I need the sliding jaw of a small air gripper. It carries the customer's finger, and a rising wedge moves it 4 mm outward. Zero is the guide slot's floor at the gripper's middle, x outward, z up, jaw closed, in mm.

The slot is 12 wide and 6 high, with a 6.7 neck, chamfered 0.3 at its lower edges, up to the housing's top at z 11; it ends at x 28. These are sizes before coating; the coats take 0.025 from the guide's play. A cover lies over it at z 9.48, out to x 8.8, and no gap may open at its edge. The wedge's T-slide leans inward 38.7° from vertical. It is 6.4 wide and 2.74 thick on a 3.4 web; its underside crosses z 0 at x 6.04, with 2.6 of room below. At assembly the jaw stands 6.5 out, and the wedge head, reaching x 10, drops past it.

Fingers use two M3 screws 12.2 apart with 5 h7 sleeves. Loads: 300 N upward, or 182 N across, 55 above the finger face. Greased, some chips; 3,000 a year.

Both the guide and the wedge rub on this piece, so it is 16MnCr5, milled from square bar, case-hardened and ground. The foot is 11.94 x 5.94 mm, which leaves 0.06 mm of play as machined and 0.035 mm once coated.

The finger pad is 19 mm long and stands 1 mm above the housing, so fingers clear it. Inward of the pad, a step at z 9.3 runs under the cover with a 0.18 mm gap. It ends at x 4: fully open it still reaches 0.8 mm under the cover's edge, and at assembly it stands at 10.5, clear of the wedge head.

The oblique slot is 2.8 mm high, over lips 2.2 mm thick. It is 7.4 mm wide, so its R0.5 corners lie outside the 6.4 mm slide.

The neck is 6.5 mm wide. The side load acts 61 mm above its root, 11.1 N m, and gives about 85 MPa. The sleeve seats leave 0.75 mm of wall on each side, and the outer one 0.7 mm at the jaw's end. Carburised from both sides, such walls and the M3 threads would harden through and turn brittle, so the pad, its sides and its holes are masked before carburising.

CAD program (FreeCAD, mm):

```python
"""Jaw."""

import math
import FreeCAD as App
import Part
from FreeCAD import Vector

EDGE = 0.2  # broken edges
LEAD = 0.3  # half the chamfer of the foot's nose, seen from above
POINT = 140  # angle of a drill's point
PITCH = {2.5: 0.45, 3: 0.5, 4: 0.7, 5: 0.8}  # ISO 261 coarse threads
RUN_OUT = 2  # pitches of pilot hole beyond a thread
LENGTH = 56
SLOT_W, SLOT_NECK_W = 12, 6.7
SLOT_DEPTH, SLOT_H = 11, 6
PISTON_STROKE, JAW_STROKE = 5, 4
END_PROUD = 0.2  # beyond the housing when closed
NECK_W, PAD_L, FOOT_CHAMFER = 6.5, 19, 0.4
PAD_PROUD, STEP_H = 1, 9.3
ROOT_R = 0.25  # inside corners of the neck
GUIDE_PLAY = 0.06  # off the foot's width and height
NOSE_X, NECK_X = 0.5, 4  # inner ends of foot and neck
FINGER_PITCH, FINGER_END, FINGER_M = 12.2, 3.2, 3
SLEEVE_D = 5  # H7 for centring sleeves 5 h7
SLEEVE_DEPTH, FINGER_THREAD = 2, 5.8
WEDGE_W = 6.4
WEB_W = 3.4
HOOK_X = 6  # where the pulling faces cross the slot's floor when closed
HOOK_T = 2.8
LIP_T = 2.2
HOOK_SIDE_PLAY = 0.4
HOOK_R = 0.5  # corners beside the jaw's pushing face, outside the root of its neck
HOOK_LEAD, HOOK_LEAD_ANGLE = 0.4, 20  # lead-ins of lips and neck, and the lips' angle to the slope
JAW_END = LENGTH / 2 + END_PROUD
PAD_X = JAW_END - PAD_L
JAW_H = SLOT_DEPTH + PAD_PROUD
FOOT_W = SLOT_W - GUIDE_PLAY
SOLE_Z, LEDGE_Z = GUIDE_PLAY / 2, SLOT_H - GUIDE_PLAY / 2
RATIO = JAW_STROKE / PISTON_STROKE
SLOPE = math.degrees(math.atan(RATIO))
UNDERCUT_W = WEDGE_W + 2 * HOOK_R
LEAD_SLOPE = SLOPE + HOOK_LEAD_ANGLE
LIP_LEAD = (HOOK_X - RATIO * LEDGE_Z - HOOK_LEAD, LEDGE_Z)  # x and z where each lead-in leaves its flat
FINGER_HOLES = [(JAW_END - FINGER_END - k * FINGER_PITCH, 0) for k in (0, 1)]


def point_length(d, angle=POINT):
    return d / 2 / math.tan(math.radians(angle / 2))


def tapped(m, depth):
    """The steps (diameter, depth) of a blind thread and its pilot."""
    return [(m, depth), (m - PITCH[m], depth + RUN_OUT * PITCH[m])]


def face(points):
    """A flat face with the given corners."""
    return Part.Face(Part.makePolygon(points + points[:1]))


def turned(outline):
    """A solid of revolution about Z from (radius, z) corners."""
    return face([Vector(r, 0, z) for r, z in outline]).revolve(Vector(0, 0, 0), Vector(0, 0, 1), 360)


def drilling(steps, lead=0):
    """The room of a stepped hole from z = 0 downward, with its lead-in and the drill's point."""
    outline, top = [(0, 0)], lead
    if lead:
        outline.append((steps[0][0] / 2 + lead, 0))
    for d, depth in steps:
        outline += [(d / 2, -top), (d / 2, -depth)]
        top = depth
    return turned(outline + [(0, -top - point_length(steps[-1][0]))])


def slope_plane(x, z=0, angle=SLOPE):
    """The section plane of a sloping face through (x, z): its y is square to that face, up and outward."""
    c, s = math.cos(math.radians(angle)), math.sin(math.radians(angle))
    return App.Placement(Vector(x, 0, z), App.Rotation(Vector(0, -1, 0), Vector(c, 0, s), Vector(-s, 0, c), "ZXY"))


# Foot, its nose chamfered to find the slot
foot = Part.makeBox(JAW_END - NOSE_X, FOOT_W, LEDGE_Z - SOLE_Z, Vector(NOSE_X, -FOOT_W / 2, SOLE_Z))
foot = foot.makeChamfer(FOOT_CHAMFER, [e for e in foot.Edges if e.Length > SLOT_W])
plan = face([
    Vector(NOSE_X, -FOOT_W / 2 + 2 * LEAD, 0),
    Vector(NOSE_X + 2 * LEAD, -FOOT_W / 2, 0),
    Vector(JAW_END, -FOOT_W / 2, 0),
    Vector(JAW_END, FOOT_W / 2, 0),
    Vector(NOSE_X + 2 * LEAD, FOOT_W / 2, 0),
    Vector(NOSE_X, FOOT_W / 2 - 2 * LEAD, 0),
])
foot = foot.common(plan.extrude(Vector(0, 0, SLOT_H)))

# Neck: the finger pad, and the step that runs under the cover
outline = [
    (NECK_X, LEDGE_Z), (JAW_END, LEDGE_Z), (JAW_END, JAW_H), (PAD_X, JAW_H), (PAD_X, STEP_H),
    (NECK_X + HOOK_LEAD, STEP_H), (NECK_X, STEP_H - HOOK_LEAD),
]
neck = face([Vector(x, -NECK_W / 2, z) for x, z in outline]).extrude(Vector(0, NECK_W, 0))
corner = Vector(PAD_X, 0, STEP_H)
neck = neck.makeFillet(ROOT_R, [e for e in neck.Edges if e.CenterOfMass.distanceToPoint(corner) < 0.01])
jaw = foot.fuse(neck).removeSplitter()
jaw = jaw.makeChamfer(EDGE, [e for e in jaw.Edges if e.BoundBox.ZMin > JAW_H - EDGE])
roots = [
    e for e in jaw.Edges
    if abs(e.CenterOfMass.z - LEDGE_Z) < EDGE
    and NECK_X - EDGE < e.CenterOfMass.x < JAW_END - EDGE
    and abs(e.CenterOfMass.y) < SLOT_NECK_W / 2
]
jaw = jaw.makeFillet(ROOT_R, roots)
finger_hole = drilling([(SLEEVE_D, SLEEVE_DEPTH)] + tapped(FINGER_M, FINGER_THREAD), EDGE / 2)
for x, y in FINGER_HOLES:
    jaw = jaw.cut(finger_hole.translated(Vector(x, y, JAW_H)))

# Oblique T-slot for the wedge hook
undercut = Part.makeBox(UNDERCUT_W, HOOK_T, 4 * JAW_H, Vector(-UNDERCUT_W / 2, 0, -2 * JAW_H))
undercut = undercut.makeFillet(
    HOOK_R, [e for e in undercut.Edges if e.Length > JAW_H and e.CenterOfMass.y > HOOK_T / 2]
)
web_w = WEB_W + HOOK_SIDE_PLAY
web = Part.makeBox(web_w, 2 * LIP_T, 4 * JAW_H, Vector(-web_w / 2, -LIP_T, -2 * JAW_H))
front = Part.makeBox(2 * SLOT_W, SLOT_H, 4 * JAW_H, Vector(-SLOT_W, -LIP_T - SLOT_H, -2 * JAW_H))
hook = undercut.multiFuse([web, front]).removeSplitter()
jaw = jaw.cut(hook.transformed(slope_plane(HOOK_X).toMatrix()))

# Lead-in of the lips
lip_lead = Part.makeBox(UNDERCUT_W, HOOK_LEAD, 2 * LIP_T, Vector(-UNDERCUT_W / 2, 0, -LIP_T))
jaw = jaw.cut(lip_lead.transformed(slope_plane(*LIP_LEAD, LEAD_SLOPE).toMatrix()))

result = jaw.removeSplitter()
Part.show(result)
```
